Two ball bearings carry the shaft of a drone's lift motor, and a ring has to keep their outer races apart.
1. Bearings: 15 × 32 × 9 mm, in a common bore of 32.03 mm. The outer race's side face runs from 26.6 to 32 mm in diameter.
2. The inner races are held apart by a sleeve 16 mm long and 19 mm outside. It turns with the shaft at up to 3,300 rpm and must not be touched.
3. The rotor's pull of 294 N can pass from the lower outer race to the upper one through this ring.
4. It has to slide into the bore by hand during assembly.
5. Weight counts, since the motor sits at the end of a long arm.
6. 480 are needed a year.

Both races must stand equally far apart, or the balls are loaded sideways. So the length is 16 mm, the same as the sleeve inside, and the two end faces have to be square.

I turn it from 6061 tube and face the second end to length in another chucking. Steel isn't needed: the section is π/4 × (31.9² − 28²) = 183 mm², so 294 N gives 1.6 MPa.

The outside is 31.9 mm, which leaves 0.13 mm of play in the bore. The bore of 28 mm keeps the ring on the outer race's face and stands 4.5 mm clear of the turning sleeve all round. All four edges are broken by 0.3 mm, so that no burr holds it off a race.

CAD program (build123d, mm):

```python
"""Outer spacer."""

from build123d import *

MAIN_BEARING, BEARING_ZS, LIP_D = (15, 32, 9), (34, 59), 28  # two ball bearings 6002 with C3 clearance


def turned(*points):
    """Revolves a profile of (diameter, z) about z; a third number chamfers that corner."""
    with BuildSketch(Plane.XZ, mode=Mode.PRIVATE) as profile:
        Polygon(*[(p[0] / 2, p[1]) for p in points], align=None)
        for d, z, size in (p for p in points if len(p) == 3):
            chamfer(profile.vertices().sort_by_distance((d / 2, z, 0))[0], size)
    revolve(profile.sketch, Axis.Z)


bore = LIP_D
outside = MAIN_BEARING[1] - 0.1

low, high = BEARING_ZS[0] + MAIN_BEARING[2], BEARING_ZS[1]
with BuildPart() as spacer:
    turned((bore, low, 0.3), (outside, low, 0.3), (outside, high, 0.3), (bore, high, 0.3))

result = spacer.part
```
